- Job: the hinge of a sprung swing arm that carries one drive wheel of an indoor robot.
- Datum: the outboard face of the fork that holds it.
- Fork: two cheeks 3 mm thick, 48.6 mm over their outer faces, with reamed 10 mm eyes in line.
- Arm between the cheeks: two bronze bushes, bore 10.02 mm.
- Motion: 4 degrees each way, all day.
- Load: about 300 N across the pin at the worse eye, when the wheel jams against a sill at full torque. The cheeks take end thrust from the arm.
- It goes in from outboard, and must come out again for service.
- Dry indoor air, some floor dust.
- 600 a year.

The eyes and bushes fix the diameter; what is left is fit, length and how the pin stays in. At 9.96 mm it slides into the eyes with 0.04 mm of play and turns in the bushes with 0.06 mm. Shear is 300 N over 78 mm², about 4 MPa, so strength doesn't pick the steel. Free-cutting bar does, because it turns cleanly and parts off in one clamping, after which only the head is faced. Blackening protects it without changing the fit.

A 14 mm head, 2 mm thick, stops it on the outboard side. At the other end a groove, 8 mm in diameter and 1.1 mm wide, takes a standard 1 mm clip. The groove starts 48.9 mm from the head, 0.3 mm past the fork, and is 0.1 mm wider than the clip, so the fork has 0.4 mm of end play and is never pinched. Behind the groove 2.4 mm of pin backs the clip. A 0.5 mm chamfer leads the pin through both bushes.

The part in CadQuery (millimetres):

```python
"""Pivot pin."""

import cadquery as cq

EDGE = 0.5  # lead-in chamfers
PIVOT_D = 10
FORK_GAP = 42.6
FORK_T = 3

PIN_GRIP = FORK_GAP + 2 * FORK_T + 0.3
CLIP_GROOVE = (8, 1.1)  # DIN 6799

shank = (
    cq.Workplane("XY")
    .circle((PIVOT_D - 0.04) / 2)
    .extrude(-(PIN_GRIP + 3.5))
    .faces("<Z")
    .chamfer(EDGE)
)
head = cq.Workplane("XY").circle(14 / 2).extrude(2).faces(">Z").chamfer(EDGE)

clip_groove = (
    cq.Workplane("XY", origin=(0, 0, -PIN_GRIP))
    .circle(20 / 2)
    .circle(CLIP_GROOVE[0] / 2)
    .extrude(-CLIP_GROOVE[1])
)

pin = shank.union(head).cut(clip_groove)

result = pin
```
